- Job: in each pole of a main breaker, hold the operating spring's front end while latched. When released, fall and throw the contact open.
- Datum: axis of its 2.5 mm pivot pin. Sizes are right and forward unless stated.
- Spring: 7.2 mm across, 1.2 mm wire, in the cradle's mid-plane. It hooks on at 8.9 right, 20 forward and pulls 55 N toward 7.1 right, 8.1 back.
- Latch: a ledge 2.5 back, starting 37.1 right, in a window 3 mm wide. Engagement 0.7 mm.
- Fall: 22°, onto a case stop 18.5 right, 9.1 back. On the way it must strike a trip lever at 23.3 right, 4.8 forward.
- It carries two 2 mm cross pins: one at 1.3 right, 9.8 forward kicks the contact arm; one at 0.1 left, 14.1 forward is pushed by the handle to relatch.
- Handle cheeks leave 8.2 mm.
- Greased latch, indoor use, 200,000 a year.

Pivot, spring and latch all act in one plane, so it is a flat blank of 1.5 mm mild steel, pierced and stamped in one die.

The spring lies in that same plane. The plate therefore arches round it, and the pull stays central and doesn't twist the cradle on its pivot. Between the spring's hole and the arch 2.9 mm of steel takes the hook.

The spring's line passes 7.6 mm from the pivot and the latch sits about 37.5 mm out, so the finger carries 55 x 7.6 / 37.5 = 11 N. That long finger keeps the latch load low. It is 2.7 mm deep where it leaves the arch: 11 N x 13 mm / 1.8 mm³ gives about 80 MPa, which mild steel bears.

The finger slides off a 0.7 mm ledge at every trip, and a worn edge would change the bite. The part is case hardened for that, then zinc plated.

A nose on the right side strikes the trip lever during the fall.

The model, in build123d:

```python
"""Cradle. x to the right, y forward; the pivot pin's axis stands at PIVOT, not at the origin."""

from build123d import *

CRADLE = 1.5
PIVOT = (-20.6, 27.5)
PIVOT_PIN = (2.5, 12)
SPRING_EYE = (-11.7, 47.5)
KICKER = (-19.3, 37.3)
RESET_PIN = (-20.7, 41.6)
CRADLE_OUTLINE = [(-23.8, 24.3, 3.1), (-17.4, 24.3, 3.1), (-17.4, 32, 3), (-16.6, 36, 2), (-16.4, 43.6, 1.5), (-6.1, 43.6, 1.5), (0, 26, 0.8), (10, 26), (13, 25),
                  (17.2, 25), (17.2, 26), (14, 28.2), (2.9, 28.7, 1), (-0.4, 39, 0.8), (2.1, 40, 0.8), (-4.2, 46, 5), (-10, 50.8, 3), (-17, 49.5, 5), (-23.8, 44, 4)]
CUT = Mode.SUBTRACT


def outline(points):
    """A polygon; a third number rounds that corner."""
    with BuildSketch() as sketch:
        Polygon(*[p[:2] for p in points], align=None)
        for x, y, r in (p for p in points if p[2:] and p[2]):
            fillet(sketch.vertices().sort_by_distance((x, y, 0))[0], r)
    face = sketch.face()
    return face if face.normal_at().Z > 0 else -face


def disc(at, d):
    return Pos(*at) * Face(Wire.make_circle(d / 2))


with BuildPart() as cradle:
    with BuildSketch():
        add(outline(CRADLE_OUTLINE))
        add([disc(PIVOT, PIVOT_PIN[0] + 0.1)] + [disc(at, 2) for at in (SPRING_EYE, KICKER, RESET_PIN)], mode=CUT)
    extrude(amount=CRADLE / 2, both=True)

result = cradle.part
```
